- Cools four motor drive boards in a mower and forms the floor of their sealed room.
- Origin: middle of the underside; x across, y along.
- Heat: about 30 W (estimate: 5 % of 600 W).
- Below: rests on posts at x = ±111.5, y = 0 and ±92, screwed through. A 60 mm fan in the middle blows up from 18 mm below the underside.
- Above: a lid with a gasket 214 x 196 mm outside needs a flat, unbroken face.
- Boards: M3 screws at x = ±8 and ±62, y = ±8 and ±82, reaching 3.4 mm in.
- Sealed fittings, at x = ±92, all with threads of 1.5 mm pitch: M16 at y = -78, -54, -30 and 24 on both sides, and at (92, -6) and (92, 58); M12 at (-92, -6); M20 at (-92, 58).
- Hosed from below. 10,000 a year.

One extrusion can be both radiator and floor, which saves a separate plate and a second seal. It is 6063-T6, sawn to 206 mm and 236 mm wide, then drilled and tapped.

The base is 8 mm thick. That gives the sealed fittings 8 mm of thread, and it lets the board screws end blind: 4.5 mm of thread plus the drill's run-out makes 6.75 mm, so none of them opens to the wet side.

Eighteen fins, 2.2 mm thick and 15 mm deep, hang under the base and leave 3 mm above the fan. Their sides add 18 x 2 x 15 x 206 mm = 0.11 m². At about 25 W/m²K that means some 11 K of rise for 30 W if the air sweeps them all. But the fins run along y, and the 60 mm fan blows straight between only the middle six; those alone, with 0.037 m², would mean some 32 K. The rise lies between the two, still to be tested.

The fins stop 77 mm from the middle. Outside them the underside is plain, so the fittings and their plugs have room and a flat face to seal on.

The part in FreeCAD (millimetres):

```python
"""Heat sink. An extrusion that is also the floor of the sealed room; the boards' holes are blind."""

import FreeCAD as App
import Part
from FreeCAD import Vector
from math import sin, tan

SIDES = (1, -1)  # left, right
SINK = (236, 206)
SINK_Y = 212
SINK_BASE = 8
SINK_FINS = 15
SINK_HOLES = [(x, SINK_Y + v) for x in (-111.5, 111.5) for v in (-92, 0, 92)]
SINK_FIN, SINK_FIN_XS = 2.2, [3.5 + 9 * k for k in range(9)]
PORT_X, PORTS = 92, {"blade": 134, "sensor": 158, "charge": 182, "lift": 206, "track": 236, "battery": 270}  # through the floor of the sealed room, on both sides
FAN_PORT, BATTERY_PORT, VENT_PORT = (-PORT_X, PORTS["lift"]), (-PORT_X, PORTS["battery"]), (PORT_X, PORTS["battery"])
MOTOR_PORTS = [(side * PORT_X, PORTS[name]) for side in SIDES for name in ("blade", "track")]
SIGNAL_PORTS = [(side * PORT_X, PORTS[name]) for side in SIDES for name in ("sensor", "charge")] + [(PORT_X, PORTS["lift"])]
DRIVE_BOARDS = [(x, SINK_Y + v) for x in (-35, 35) for v in (-45, 45)]
DRIVE_BOARD_HOLES = [(u, v) for u in (-27, 27) for v in (-37, 37)]


def outline(corners):
    """A face in the XZ plane through corners (u, v, radius)."""
    points, runs = [Vector(u, 0, v) for u, v, _ in corners], []
    for k, (_, _, radius) in enumerate(corners):
        here = points[k]
        back = (points[k - 1] - here).normalize()
        on = (points[(k + 1) % len(points)] - here).normalize()
        half = back.getAngle(on) / 2
        reach, bulge = radius / tan(half), radius / sin(half) - radius
        runs.append((here + back * reach, here + (back + on).normalize() * bulge, here + on * reach))
    edges = []
    for run, following in zip(runs, runs[1:] + runs[:1]):
        edges.append(Part.Arc(*run).toShape())
        edges.append(Part.LineSegment(run[-1], following[0]).toShape())
    return Part.Face(Part.Wire(edges))


def symmetric(corners):
    """Corners on the +u side, from low v to high, completed by their mirror image."""
    return [*corners, *((-u, *rest) for u, *rest in reversed(corners))]


def spin(profile, at):
    """Revolves a half section of corners (r, z) about z, at each centre."""
    points = [Vector(r, 0, z) for r, z in profile]
    face = Part.Face(Part.makePolygon(points + points[:1]))
    solid = face.revolve(Vector(0, 0, 0), Vector(0, 0, 1), 360)
    return [solid.translated(Vector(x, y, 0)) for x, y in at]


def drill(holes):
    """Holes (at, along, diameter, depth); a tapped one is drawn at its thread's diameter."""
    return [Part.makeCylinder(diameter / 2, depth, Vector(*at), Vector(*along)) for at, along, diameter, depth in holes]


def tapped_end(z, way, size, core, depth):
    """The half section of a blind tapped hole, with the drill's run-out and point."""
    return [(0, z), (size / 2, z), (size / 2, z + way * depth), (core / 2, z + way * depth), (core / 2, z + way * (depth + size / 2)), (0, z + way * (depth + size / 2 + 0.3 * core))]


BOARD_SCREWS = [(x + u, y + v) for x, y in DRIVE_BOARDS for u, v in DRIVE_BOARD_HOLES]
SINK_SECTION = symmetric([*(corner for x in SINK_FIN_XS for corner in ((x - SINK_FIN / 2, 0, 0.8), (x - SINK_FIN / 2, -SINK_FINS, 0.8), (x + SINK_FIN / 2, -SINK_FINS, 0.8), (x + SINK_FIN / 2, 0, 0.8))), (SINK[0] / 2, 0, 0.5), (SINK[0] / 2, SINK_BASE, 0.5)])
SINK_DRILLING = [
    *(((x, y - SINK_Y, SINK_BASE), (0, 0, -1), 4.5, SINK_BASE) for x, y in SINK_HOLES),
    *(((x, y - SINK_Y, SINK_BASE), (0, 0, -1), d, SINK_BASE) for d, ports in ((12, [FAN_PORT]), (16, [*MOTOR_PORTS, *SIGNAL_PORTS, VENT_PORT]), (20, [BATTERY_PORT])) for x, y in ports),
]
SINK_TAPS, SINK_THREAD = [(x, y - SINK_Y) for x, y in BOARD_SCREWS], 4.5

part = outline(SINK_SECTION).translated(Vector(0, -SINK[1] / 2, 0)).extrude(Vector(0, SINK[1], 0))
part = part.cut(drill(SINK_DRILLING))
part = part.cut(spin(tapped_end(SINK_BASE, -1, 3, 2.5, SINK_THREAD), SINK_TAPS))

result = part
Part.show(result)
```
